Where a motor shaft leaves its front shield, dust and splashes have to be kept out without anything rubbing.
- Shaft: 40.004 to 40.020 mm across, turning endlessly at 1,710 rpm and more.
- Shield: a plain 56 mm bore that ends on a 54 mm step, 9 mm behind the mounting face. The bore's mouth is 1.5 mm behind that face.
- The part must stay in the shield without screws. It goes in from the front, before the shaft comes through from behind.
- IP54, shaft level.
- 1,000 a year.

With no rubbing allowed, the seal is a long narrow gap. The ring's bore is turned to 40.5 mm, and its press in the cast-iron shield closes that by about 0.05 mm. This leaves about 0.22 mm a side over 4.5 mm of length, as the chamfer takes the rest. That slows dust and splashes but isn't a true barrier, so IP54 has to be proved by test.

The outside is 56.09 mm, a press of 0.09 mm in the shield's bore, and the ring runs home against the step. Both edges of the inner end have 0.5 mm chamfers: the outer one starts the press, the inner one guides the shaft as it arrives from behind.

It is turned from tube in free-cutting steel, parted off, faced and blackened. A plain ring needs no other form.

CAD program (build123d, mm):

```python
"""Gap ring. z = 0 is its front end, 4 mm behind the shield's mounting face; z points into the motor."""

import math
from build123d import *

LEAD_IN = 0.5
THROAT_D = 56
GAP_RING_BORE, GAP_RING_T, GAP_RING_PRESS = 40.5, 5, 0.09


def half_section(points, rounded=(), radius=0):
    """A section (radius, z) to revolve; the corners listed in rounded get the radius."""
    with BuildSketch(Plane.XZ) as section:
        with BuildLine():
            Polyline(*points, close=True)
        make_face()
        if rounded:
            fillet([v for v in section.vertices() if any(math.dist((v.X, v.Y), p) < 1e-6 for p in rounded)], radius)
    return section.sketch


r0, r1 = GAP_RING_BORE / 2, (THROAT_D + GAP_RING_PRESS) / 2
with BuildPart() as gap_ring:
    revolve(half_section([(r0, 0), (r1, 0), (r1, GAP_RING_T - LEAD_IN), (r1 - LEAD_IN, GAP_RING_T), (r0 + LEAD_IN, GAP_RING_T), (r0, GAP_RING_T - LEAD_IN)]), Axis.Z)

result = gap_ring.part
```
